- Four pillars hang the finger comb of a robot gripper under its cylinder frame.
- Gap to bridge: 78 mm between two flat, parallel faces. The comb must hang parallel to the frame.
- Above: a 12 mm plate, with an M8 × 25 screw coming down through it.
- Below: a bar 30 mm wide, which with its plate is 26 mm thick; an M8 × 40 screw comes up through both. The pillar may not overhang the bar.
- The pillars stand 68 mm apart along the comb and 112 across it.
- Load: closing the fingers sends up to 990 N through all four, with the air at 6 bar. Each sees 250 N sideways along the comb and up to 920 N of push or pull.
- The gripper's mass counts against the robot's payload.
- 2,000 a year.

The gap fixes the length, so what remains is to keep the joints tight when the gripper closes. I use 28 mm round bar in 6061-T6, as wide as the 30 mm bar below sensibly allows.

With both ends held, 250 N sideways bends each end by 250 × 39 = 9.8 N m. That is under 5 MPa in the pillar. The end face matters more. It is 26 mm wide inside its chamfer. With 10 kN in the screw, less 920 N of pull, it stays closed up to about 9,080 × 0.026 / 8 = 30 N m.

Each end has an M8 thread 18 mm deep. The screws reach in 13 and 14 mm, so neither bottoms. Facing both ends in the lathe keeps them square and the four lengths alike, which keeps the comb parallel.

The part in build123d (millimetres):

```python
"""Pillar."""

from collections import namedtuple
from build123d import *

Cut = namedtuple("Cut", "kind way spots size depth inner turn lead", defaults=[0, 0, 1])
Turned = namedtuple("Turned", "outside inside grooves", defaults=[(), ()])  # (diameter, z) points; grooves are (diameter, z, width)
WAYS = {"+X": (1, 0, 0), "-X": (-1, 0, 0), "+Y": (0, 1, 0), "-Y": (0, -1, 0), "+Z": (0, 0, 1), "-Z": (0, 0, -1)}


def steps(start, *lengths, edge=0.5):
    """The (diameter, z) outline of steps (diameter, up to z) with chamfered edges; a negative edge makes it a bore."""
    points, outer = [], lambda a, b: (a - b) / edge > 2.5
    for k, (d, end) in enumerate(lengths):
        points += [(d - 2 * edge, start), (d, start + abs(edge))] if k == 0 or outer(d, lengths[k - 1][0]) else [(d, start)]
        points += [(d, end - abs(edge)), (d - 2 * edge, end)] if k == len(lengths) - 1 or outer(d, lengths[k + 1][0]) else [(d, end)]
        start = end
    return points


PITCH = {3: 0.5, 4: 0.7, 5: 0.8, 6: 1, 8: 1.25, 10: 1.5, 12: 1.75, 16: 2}  # ISO 261
LEAD_IN = 0.6
GROOVE_WIDTH = 2.65
PILLAR_D = 28
PILLAR_H = 78
PILLAR = Turned(steps(0, (PILLAR_D, PILLAR_H), edge=1))


def facing(way, origin=(0, 0, 0)):
    """The plane through origin that looks that way."""
    return Plane(origin, x_dir=(0, 1, 0) if way[1] == "X" else (1, 0, 0), z_dir=WAYS[way])


def outline(points, plane=Plane.XY, inset=0):
    """A closed outline through (x, y) or (x, y, corner radius)."""
    with BuildSketch(plane) as sketch:
        with BuildLine():
            Polyline(*[p[:2] for p in points], close=True)
        make_face()
        for x, y, radius in (p for p in points if len(p) > 2):
            fillet(sketch.vertices().sort_by_distance((x, y, 0))[0], radius)
        if inset:
            offset(amount=-inset, kind=Kind.INTERSECTION)
    return sketch.sketch


def patch(size, plane=Plane.XY):
    """A circle of that diameter, or a rectangle (width, height, corner radius)."""
    with BuildSketch(plane) as sketch:
        if not isinstance(size, tuple):
            Circle(size / 2)
        elif size[2] == min(size[:2]) / 2:
            SlotOverall(max(size[:2]), min(size[:2]), rotation=0 if size[0] > size[1] else 90)
        else:
            RectangleRounded(*size)
    return sketch.sketch


def spin(points, axis="Z", centre=(0, 0, 0), mode=Mode.ADD):
    """Revolves (radius, along) points about an axis through centre."""
    along, across = Vector(WAYS["+" + axis]), Vector((0, 1, 0) if axis == "X" else (1, 0, 0))
    revolve(outline(points, Plane(centre, x_dir=across, z_dir=across.cross(along))), Axis(centre, along), mode=mode)


def rod(d, start, end, axis="Z", centre=(0, 0, 0), mode=Mode.ADD):
    extrude(patch(d, facing("+" + axis, centre).offset(start)), end - start, dir=WAYS["+" + axis], mode=mode)


def turn(shape):
    """Revolves a turned outline about z, and cuts its grooves."""
    inside = shape.inside or [(0, shape.outside[0][1]), (0, shape.outside[-1][1])]
    spin([(d / 2, z) for d, z in [*shape.outside, *inside[::-1]]])
    for d, z, width in shape.grooves:
        groove(d, z, width)


def groove(d, z, width=GROOVE_WIDTH):
    spin([(d / 2, z), (d / 2 + 2, z), (d / 2 + 2, z + width), (d / 2, z + width)], mode=Mode.SUBTRACT)


def tap_drill(thread):
    return round(thread - PITCH[thread] + 0.001, 1)


def drilled_depth(cut):
    return {"tap": cut.inner or cut.depth + 3 * PITCH.get(cut.size, 0), "ream": cut.depth + 1}.get(cut.kind, cut.depth)


def cutter(cut):
    """What one such feature takes away, about the origin, open toward +z."""
    with BuildPart() as tool:
        r = 0 if isinstance(cut.size, tuple) else cut.size / 2
        if cut.kind in ("drill", "tap", "ream"):
            pilot, deep = {"tap": tap_drill(cut.size) / 2 if cut.kind == "tap" else 0, "ream": r - 0.125}.get(cut.kind, r), drilled_depth(cut)
            spin([(0, 0), (pilot, 0), (pilot, -deep), (0, -deep - 0.6 * pilot)])
            rod(cut.size, -cut.depth, 0)
        elif cut.kind in ("seat", "trench"):
            boss, lead = cut.inner / 2 * (cut.kind == "trench"), cut.lead * LEAD_IN
            spin([(boss, 0), (r, 0), (r, cut.depth - lead), (r + lead, cut.depth), (boss, cut.depth)])
        elif cut.kind == "chamfer":
            spin([(0, -LEAD_IN), (r, -LEAD_IN), (r + 2 * LEAD_IN, LEAD_IN), (0, LEAD_IN)])
        elif cut.kind == "spigot":
            spin([(cut.inner / 2, 0), (r, 0), (r, cut.depth), (cut.inner / 2 - LEAD_IN, cut.depth), (cut.inner / 2, cut.depth - LEAD_IN)])
        elif cut.kind == "back":
            spin([(cut.inner / 2, 0), (r, 0), (r, -cut.depth), (cut.inner / 2, -cut.depth)])
        else:
            rod(cut.size, 0, cut.depth)
    return tool.part


def machine(cuts):
    tools = {name: cutter(cut) for name, cut in cuts.items()}
    if cuts:
        add([facing(cut.way, spot).location * Rot(0, 0, cut.turn) * tools[name] for name, cut in cuts.items() for spot in cut.spots], mode=Mode.SUBTRACT)


def turned(shape, *cuts):
    with BuildPart() as piece:
        turn(shape)
        for features in cuts:
            machine(features)
    return piece.part


PILLAR_CUTS = {"top thread": Cut("tap", "+Z", [(0, 0, PILLAR_H)], 8, 18), "bottom thread": Cut("tap", "-Z", [(0, 0, 0)], 8, 18)}

result = turned(PILLAR, PILLAR_CUTS)
```
